On each side of a 200 kg floor robot a rocker joins a driven wheel to a trailing castor, and this is its outer side plate; 3,000 are needed a year. Measured in mm back from the wheel's axle and up from the floor, it turns on an 18 mm bush at (65,102), clamps a 20 mm axle stub with flats 17 mm apart at (0,75), takes a 90 mm round brake on that axle with M6 screws at (0,43) and (0,107), passes cables at (−30,75) and (69,75), and is welded to an 8 mm castor plate whose front edge is at 108 and whose top is at 108 high, and to a cross web at 30 to 38 back. The wheel's load acts 92 mm outside the plate, 470 N steadily and 1,960 N on a sill, and the rocker must stop against a frame plate 134 mm up after 5 to 6° each way.

The sill blow governs: 1,960 N × 97 mm, measured to the middle of the plate's thickness, twists the plate with 190 N m. All that holds the plate lies behind the axle, so the whole twist crosses the 90 mm of height just ahead of the web. There 10 mm of S235 sees 190,000 × 3.2 / (90 × 10²) = 68 MPa of shear, half of the 136 MPa at which it yields.

The plate is laser cut. The axle's hole has the stub's flats, so the fixed axle can't turn with the motor's torque. The bush's hole is laser cut at 17.5 mm and reamed to 18 mm after welding, in line with the one opposite, since the weld would pull it askew. Cut at 18 mm, it would leave nothing to ream; at 17.5 mm the reamer has 0.25 mm all round. The designer of the rocker's inner plate is asked to have the hole opposite cut at 17.5 mm too.

The upper corners lie 109 mm ahead of the pivot and 109 mm behind it, and are rounded by 5 mm. They meet the frame plate at 5.6° either way, so the rocker needs no separate stops. At the tail the plate butts on the castor plate's edge and lies on its top for 66 mm, which locates it for welding. The faces that the axle clamps stay free of powder, which would creep and loosen the nut.

The model, in build123d:

```python
"""Rocker. The outer side, which carries axle and brake; the faces that the axle clamps are masked from the powder. x runs back from the wheel's axle, y up from the floor."""

import math
from build123d import *

NECK_HALF = 176
POST = 40
FOOT = (100, 80)
FOOT_T = 8
FOOT_Z = 100
ROCKER_T, ROCKER_GAP, ROCKER_PIN_D, ROCKER_PIVOT = 10, 1.5, 16, (65, 102)  # the gap holds a bush's flange and 0.5 of play; the pivot by x and y
ROCKER_REACH = 109
ROCKER_TOP = 124
ROCKER_CORNER = 5
ROCKER_X = NECK_HALF - ROCKER_T - ROCKER_GAP - POST / 2
CASTORS = [(0, -248), (ROCKER_X, 150), (-ROCKER_X, 150)]
WHEEL_D = 150
AXLE_Z = WHEEL_D / 2
AXLE_FLATS = 17
STUB_D = 20
BRAKE_LEAD = 30
BRAKE_R = 45
LEVER_REACH = 69
BRAKE_SCREW_R = 32


def outline(points, grow=0.0):
    """A face in XY through corners (x, y) or (x, y, radius), counter-clockwise, grown outward by grow."""
    corners, radii = [], []
    for a, b, c in zip(points[-1:] + points[:-1], points, points[1:] + points[:1]):
        u, v = (Vector(b[:2]) - Vector(a[:2])).normalized(), (Vector(c[:2]) - Vector(b[:2])).normalized()
        corners.append(Vector(b[:2]) + Vector(u.Y + v.Y, -u.X - v.X) * (grow / (1 + u.dot(v))))
        radii.append(b[2] + math.copysign(1, u.cross(v).Z) * grow if len(b) > 2 else 0)
    face = Face(Wire.make_polygon(corners))
    for corner, radius in zip(corners, radii):
        if radius > 0:
            face = face.fillet_2d(radius, [face.vertices().sort_by_distance(corner)[0]])
    return face


def holes_at(d, spots):
    return [Pos(*spot) * Face(Wire.make_circle(d / 2)) for spot in spots]


def rocker_tail():
    """What both sides of a rocker share behind the pivot, by x and y: they butt on the castor plate and lie on top of it."""
    edge, end, seat = CASTORS[1][1] - FOOT[1] / 2 - 2, ROCKER_PIVOT[0] + ROCKER_REACH, FOOT_Z + FOOT_T
    return [(edge, FOOT_Z - 2, 3), (edge, seat), (end, seat), (end, ROCKER_TOP, ROCKER_CORNER)]


nose, low = ROCKER_PIVOT[0] - ROCKER_REACH, AXLE_Z - BRAKE_R + 1
with BuildPart() as rocker:
    with BuildSketch():
        add(outline([(nose, ROCKER_TOP, ROCKER_CORNER), (nose, AXLE_Z - 20, 12), (-18, low, 12), (24, low, 12), (LEVER_REACH + 15, AXLE_Z - 15, 12), *rocker_tail()]))
        add(holes_at(ROCKER_PIN_D + 1.5, [ROCKER_PIVOT]), mode=Mode.SUBTRACT)  # reamed to 18 for the bush after welding
        add(holes_at(6.6, [(0, AXLE_Z + BRAKE_SCREW_R), (0, AXLE_Z - BRAKE_SCREW_R), (-BRAKE_LEAD, AXLE_Z), (LEVER_REACH, AXLE_Z)]), mode=Mode.SUBTRACT)
    extrude(amount=ROCKER_T)
    with BuildSketch():
        with Locations((0, AXLE_Z)):
            Circle(STUB_D / 2 + 0.15)
            Rectangle(AXLE_FLATS + 0.3, 2 * STUB_D, mode=Mode.INTERSECT)
    extrude(amount=ROCKER_T, mode=Mode.SUBTRACT)

result = rocker.part
```
